Hardened gear pins, 1.99 mm across, end in the plastic housing of a steering servo. We need a bush between pin and plastic at three such places, 60,000 a year in all.

The worst one carries 160 N across the pin, which enters it by 1.4 mm. The pin stands still and slips in by hand, from the gear side. The bush is held in a plastic boss 5.8 across; at least 1 mm of plastic must remain round it. Taking the gear-side face as datum, the first 0.2 stands clear of the plastic and a turning gear may rub on it. The bush may reach 2.0 deep. Keep the pressure on the plastic below 35 MPa. It must not turn or creep out of the boss.

Pressed straight into plastic, the pin would load it with 160 / (1.99 x 1.4) = 57 MPa. A bush 3.6 across and 1.7 long has 1.5 in the plastic and brings this to 160 / (3.6 x 1.5) = 30 MPa. It leaves 1.1 of plastic round it.

Brass C360 turns quickly from bar at this number and gives the gear a fair face to rub on. The outside is knurled so that the plastic locks it once it is moulded in.

The bore is reamed to 2.0, which gives the pin 0.01 of play: enough to drop in by hand, little enough to hold the gear centres. Both mouths are broken by 0.1, so the bush can be laid in the mould either way up and the pin finds its way in.

The model, in build123d:

```python
"""Pin bush."""

from build123d import *

UP = (Align.CENTER, Align.CENTER, Align.MIN)
PIN_BORE = 2.0
BREAK = 0.1
BUSH_D = 3.6
BUSH_L = 1.7


def section(*points):
    """A closed outline of (x, z) points, to revolve."""
    with BuildSketch(Plane.XZ, mode=Mode.PRIVATE) as outline:
        Polygon(*points, align=None)
    return outline.sketch


def bore_profile(d, length):
    """A through bore with both mouths broken."""
    return section((0, 0), (d / 2 + BREAK, 0), (d / 2, BREAK), (d / 2, length - BREAK), (d / 2 + BREAK, length), (0, length))


with BuildPart() as bush:
    Cylinder(BUSH_D / 2, BUSH_L, align=UP)  # knurled, drawn plain
    revolve(bore_profile(PIN_BORE, BUSH_L), Axis.Z, mode=Mode.SUBTRACT)

result = bush.part
```
